In the four large joints of a robot arm, the drive board's transistors need a way to shed their heat into the brake's steel body. Design the piece between them. Datum is the joint's axis on the brake's back face. The brake has two M3 threads 30 mm out, 6 mm to either side. Over the brake lies an encoder disc of 25 mm radius, from 7 to 9 mm high; the piece must reach over it without touching. The disc's nearest standoffs begin 15 mm to either side of the middle line. The drive board's underside is 15 mm up, and its transistors cover an area 20 mm wide, from 9 to 34 mm out. A soft thermal pad of 6 W/m K, 2.5 mm thick when fitted, goes under them. From the middle of the transistors to the brake, allow 2 K per watt. Four a year.

The way from the transistors to the brake is blocked by the encoder disc, so the piece is a step. A solid foot stands outside the disc, and a shelf reaches back over it.

The foot is 9 mm thick and stands 1 mm clear of the disc's edge. The shelf's underside is 9.5 mm up, 0.5 mm over the disc. Its top is at 12.5 mm, which leaves exactly the pad's 2.5 mm. That makes the shelf 3 mm thick.

At 22 mm wide, it covers the transistors and keeps 4 mm from the standoffs. In 6061, 9 mm of shelf cost 0.8 K per watt and the foot 0.3. The pad adds about 0.8, which makes 1.9. A dry joint under the foot, 180 mm² at some 10,000 W/m² K, would add about 0.6 and miss the 2 K allowed by 0.5. So the foot must be set in a thin film of thermal paste: 0.03 mm at 3 W/m K adds less than 0.1, and the middle just stays within the 2 K.

Two M3 screws go down through the foot. They are countersunk, because the pad lies over them. With four pieces a year it is milled from the block in two clampings, foot first, and left bare so that only the paste lies in the joint.

CAD program (build123d, mm):

```python
"""Heat bridge. Stands on the brake, and reaches over the reader to the board's three half bridges."""

from types import SimpleNamespace as Sizes
from build123d import *

EDGE = 0.5  # the countersinks are cut from this far above the face
SINK = 0.3  # countersunk heads lie this far under the top face
CLEAR = {3: 3.4, 4: 4.5, 5: 5.5, 6: 6.6, 8: 9, 10: 11}  # ISO 273 medium
SUNK_HEAD = 2.24  # ISO 10642, times the thread
READER_POST = 7
READER_T = 2
BOARD_POST = 6
BRIDGE = Sizes(back=-35, foot=9, tip=-8, wide=22, shelf=3, screw_x=-30, screws=12)  # takes the transistors' heat to the brake's body, in J1 to J4
GAP_PAD = 2.5
BRIDGE_HIGH = READER_POST + READER_T + BOARD_POST - GAP_PAD


def half_section(*corners):
    """A section in the xz plane. A corner is (r, z), or (r, z, size) with a chamfer, or a radius if the size is negative."""
    with BuildSketch(Plane.XZ) as section:
        with BuildLine():
            Polyline(*[c[:2] for c in corners], close=True)
        make_face()
        for r, z, size in (c for c in corners if len(c) == 3):
            corner = section.vertices().sort_by_distance((r, z, 0))[0]
            chamfer(corner, size) if size > 0 else fillet(corner, -size)
    return section.sketch


def grid(spacing, z=0, at=(0, 0), down=False):
    """The corners of a rectangle, or the ends of a line if one side is 0."""
    xs, ys = (sorted({-s / 2, s / 2}) for s in spacing)
    return [Pos(at[0] + x, at[1] + y, z) * Rot(180 * down, 0, 0) for x in xs for y in ys]


def sunk_holes(places, m, depth):
    with Locations(*[place * Pos(0, 0, EDGE) for place in places]):
        CounterSinkHole(CLEAR[m] / 2, SUNK_HEAD * m / 2 + SINK + EDGE, depth + EDGE, counter_sink_angle=90)


def bridge_screws(z, down=False):
    return grid((0, BRIDGE.screws), z, (BRIDGE.screw_x, 0), down)


b, step = BRIDGE, BRIDGE.back + BRIDGE.foot
with BuildPart() as bridge:
    extrude(half_section((b.back, 0), (step, 0), (step, BRIDGE_HIGH - b.shelf), (b.tip, BRIDGE_HIGH - b.shelf), (b.tip, BRIDGE_HIGH), (b.back, BRIDGE_HIGH)), b.wide / 2, both=True)
    sunk_holes(bridge_screws(BRIDGE_HIGH), 3, BRIDGE_HIGH)

result = bridge.part
```
